- Needed: 480 a year, eight to a machine, all alike.
- Each keeps gears from sliding off the end of a shaft or stud. An M10 screw or nut on the axis clamps it.
- On feed shafts it bears on a gear or spacer of 30 mm bore, whose face is flush with the shaft's end. The keyway reaches 18.3 mm from the axis.
- On studs of 18 mm it retains a turning sleeve, 30 mm outside. The stud stands 0.3 mm proud of the sleeve.
- On a bevel pinion of 35 mm bore it sits in a recess 45 mm across.
- Beside one feed shaft, 120 mm from its axis, runs another with a gear of up to 197.5 mm tip diameter. That gear's face lies in the plane of the washer's seat.
- Spur gears give no thrust, and the pinion pushes away from the washer. Oily gear rooms.

The gear on the next shaft sets the diameter. Its tips come within 120 - 98.75 = 21.25 mm of the washer's axis, with no gap endways, so a washer over 42.5 mm would rub on its face. At 41 mm diameter the washer clears it by 0.75 mm.

The same 41 mm drops into the pinion's 45 mm recess. It overlaps a 30 mm bore by 5.5 mm all round, which also covers the keyway and keeps the key in, and a 35 mm bore by 3 mm. One piece therefore serves all eight places.

It is turned from C45 bar, 5 mm thick, about as much as it overhangs a 30 mm shaft, so it hardly bends when the screw is tightened. The hole is 11 mm for M10, and the outer edges have 1 mm chamfers.

The model, in build123d:

```python
"""Small end washer."""

from functools import cache
from build123d import *

SPACER_D = 41  # spacer and washer on the idle reverse shaft clear a gear of 77 teeth on the other
CLEARANCE = {5: 5.5, 6: 6.6, 8: 9, 10: 11, 12: 13.5, 16: 17.5, 20: 22, 24: 26}


def revolved(profile, mode=Mode.ADD):
    """A profile of (radius, z) turned about z."""
    with BuildSketch(Plane.XZ) as section:
        Polygon(*profile, align=None)
    add(revolve(section.sketch, Axis.Z, mode=Mode.PRIVATE), mode=mode)


def turned(start, *steps, hole=0, edge=1, mouth=0):
    """A stepped round along z from start; each step is (diameter, the z where it ends). Both ends are chamfered: edge outside, mouth in the hole."""
    outside, z = [], start
    for d, to in steps:
        outside += [(d / 2, z), (d / 2, to)]
        z = to
    if edge:
        (r0, z0), (r1, z1) = outside[0], outside[-1]
        outside = [(r0 - edge, z0), (r0, z0 + edge), *outside[1:-1], (r1, z1 - edge), (r1 - edge, z1)]
    inside = [(hole / 2, z - mouth), (hole / 2, start + mouth)] if mouth else []
    revolved([(hole / 2 + mouth, start), *outside, (hole / 2 + mouth, z), *inside])


@cache
def make_end_washer(d=55, thick=6, screw=12):
    with BuildPart() as washer:
        turned(0, (d, thick), hole=CLEARANCE[screw])
    return washer.part


result = make_end_washer(SPACER_D, 5, 10)
```
